Floor of the battery bay in a drone's nose. Stations are mm aft of the nose, z is from the floor, x from the centreline.

- Carries two packs side by side, 2.6 kg each, on z 166: x ±70, stations 196 to 406. Design for 4 g.
- Two straps, 25 x 1.2 mm, go round packs and tray at stations 236 and 366, close against the packs.
- End stops of 3 mm sheet stand at stations 187.5 and 414.5, each with a tab 40 mm wide.
- A cross frame, 3 mm thick, has its front face at station 440.5 and can take a tab.
- The fuselage skin inside, at z 163, is about 146 mm wide at station 172 and 164 mm at station 440.
- A landing-gear block is bonded underneath, stations 300 to 340.
- 200 a year.

At 4 g the packs press down with 5.2 × 9.81 × 4 = 204 N. They reach to within 7 to 12 mm of the skin on each side, and a thin floor bonded along both flanks holds them: 204/(2 × 268 × 3) = 0.13 MPa in the glue. Their weight lies on the whole width, so it also bends the floor: 102 × (80 − 35) = 4590 N mm at the middle. The windows leave 130 mm of length under the packs to take it, at 4590/(130 × 3²/6) = 24 MPa. Three-ply birch bears about 60 MPa along its face grain but only about 10 across it, so the face grain must run from flank to flank. I laser-cut it from 3 mm plywood, with its edges drawn to the skin's waterline at z 163. The skin leans out there about as much as it rises, so the square edge meets it only at the lower corner and stands some 3 mm off at the top. That wedge must be filled with thickened epoxy along both flanks, or the glue lacks the 3 mm that the sum counts on.

Everything else locates in the same cut. A 40 mm tab enters the cross frame. Two slots of 40.2 x 3.2 mm take the stops' tabs. Four slots of 4 x 27 mm let the straps pass right beside the packs, where they pull straight down.

Two windows of 40 x 80 mm take out about 12 g. They end at station 294, so the whole face over the landing-gear block stays solid for its bond.

The part in CadQuery (millimetres):

```python
"""Battery tray. y is minus the station, and z = 0 is the middle of its thickness, which lies at z 164.5 in the drone."""

import math
import cadquery as cq

WALL = 1
PLY = 3
GLUE = 0.1  # bond line
LEAN = 0.05  # draft of the fuselage halves at their joint
HULL = [
    (0, 0, 215, 215, 215, 2, 2),
    (15, 37, 184, 246, 215, 2, 2.1),
    (55, 65, 161, 276, 216, 2.1, 2.3),
    (140, 90, 146, 308, 220, 2.2, 2.7),
    (215, 99, 141, 326, 223, 2.2, 3),
    (320, 103, 140, 339, 226, 2.2, 3),
    (450, 103, 140, 347, 228, 2.2, 3),
    (600, 102, 140, 349, 230, 2.2, 3),
    (750, 98, 143, 344, 234, 2.1, 3),
    (860, 93, 153, 336, 238, 1.9, 2.8),
    (1040, 77, 180, 322, 246, 2, 2.5),
    (1220, 58, 208, 307, 254, 2.1, 2.2),
    (1300, 47, 219, 299, 257, 2.1, 2.1),
    (1360, 38, 225, 294, 258, 2, 2),
    (1440, 30, 230, 288, 259, 2, 2),
    (1513, 27, 231, 287, 259, 2, 2)]
NOSE_SEAM = 140
BAY_FRAME = 442
TRAY_Z, TRAY_FRONT, TRAY_TAB = 166, 172, 40
BATTERY, BATTERY_FRONT = (70, 210, 95), 196  # six-cell 25 Ah pack, placed to balance between the rotors
PAD_SQUEEZED = 7
STRAPS, STRAP_W, STRAP_T = (236, 366), 25, 1.2
LEG_AT = 320
LEG_W = 40


def between(keys, rows, key):
    """The row at that key, on smooth curves that pass through the rows and never overshoot them."""
    k = min(max(sum(q <= key for q in keys) - 1, 0), len(keys) - 2)
    h = keys[k + 1] - keys[k]
    t, row = (key - keys[k]) / h, []
    for column in zip(*rows):
        rates = [(b - a) / (q - p) for a, b, p, q in zip(column, column[1:], keys, keys[1:])]
        slopes = [rates[0], *(2 * p * q / (p + q) if p * q > 0 else 0 for p, q in zip(rates, rates[1:])), rates[-1]]
        row.append((1 + 2 * t) * (1 - t) ** 2 * column[k] + t * (1 - t) ** 2 * h * slopes[k] + t * t * (3 - 2 * t) * column[k + 1] + t * t * (t - 1) * h * slopes[k + 1])
    return row


def steps(start, end, count):
    return [start + (end - start) * k / count for k in range(count + 1)]


def oval_point(row, angle, lean):
    width, belly, crown, widest, above, below = row
    c, s = math.cos(math.radians(angle)), math.sin(math.radians(angle))
    power, height = (above, crown - widest) if s > 0 else (below, widest - belly)
    r = (abs(c) ** power + abs(s) ** power) ** (-1 / power)
    return width * r * c, widest + (height - lean * abs(width * r * c)) * r * s


def hull_row(station, inset=0):
    width, belly, crown, *rest = between([math.sqrt(r[0]) for r in HULL], [r[1:] for r in HULL], math.sqrt(station))
    inset *= min(1, width / 80) if station < NOSE_SEAM else 1
    return (width - inset, belly + inset, crown - inset, *rest)


def hull_width(station, z, inset):
    """Half the fuselage's width at that height."""
    low, high = -90, 90
    for _ in range(24):
        x, height = oval_point(hull_row(station, inset), middle := (low + high) / 2, LEAN)
        low, high = (middle, high) if height < z else (low, middle)
    return x


LINING = WALL + GLUE


def waterline(start, end, z):
    """The right inside of the fuselage at that height."""
    return [(hull_width(s, z, LINING), -s) for s in steps(start, end, 8)]


STOPS = (BATTERY_FRONT - PAD_SQUEEZED - PLY / 2, BATTERY_FRONT + BATTERY[1] + PAD_SQUEEZED + PLY / 2)
STRAP_X = BATTERY[0] + GLUE

back = BAY_FRAME - PLY / 2
edge = waterline(TRAY_FRONT, back, TRAY_Z - PLY)
left_edge = [(-x, y) for x, y in reversed(edge)]

strap_slots = (
    cq.Workplane("XY")
    .pushPoints([(side * (STRAP_X + STRAP_T / 2), -s) for side in (1, -1) for s in STRAPS])
    .box(4, STRAP_W + 2, 2 * PLY)
)
stop_slots = (
    cq.Workplane("XY")
    .pushPoints([(0, -s) for s in STOPS])
    .box(TRAY_TAB + 0.2, PLY + 0.2, 2 * PLY)
)
windows = (
    cq.Workplane("XY", origin=(0, LEG_W / 2 + 46 - LEG_AT, 0))
    .rarray(52, 1, 2, 1)
    .box(40, 80, 2 * PLY)
    .edges("|Z")
    .fillet(12)
)

tray = (
    cq.Workplane("XY")
    .moveTo(*edge[0])
    .spline(edge[1:], includeCurrent=True)
    .lineTo(TRAY_TAB / 2, -back)
    .lineTo(TRAY_TAB / 2, -back - PLY)
    .lineTo(-TRAY_TAB / 2, -back - PLY)
    .lineTo(-TRAY_TAB / 2, -back)
    .lineTo(*left_edge[0])
    .spline(left_edge[1:], includeCurrent=True)
    .close()
    .extrude(PLY / 2, both=True)
    .cut(strap_slots)
    .cut(stop_slots)
    .cut(windows)
)

result = tray
```
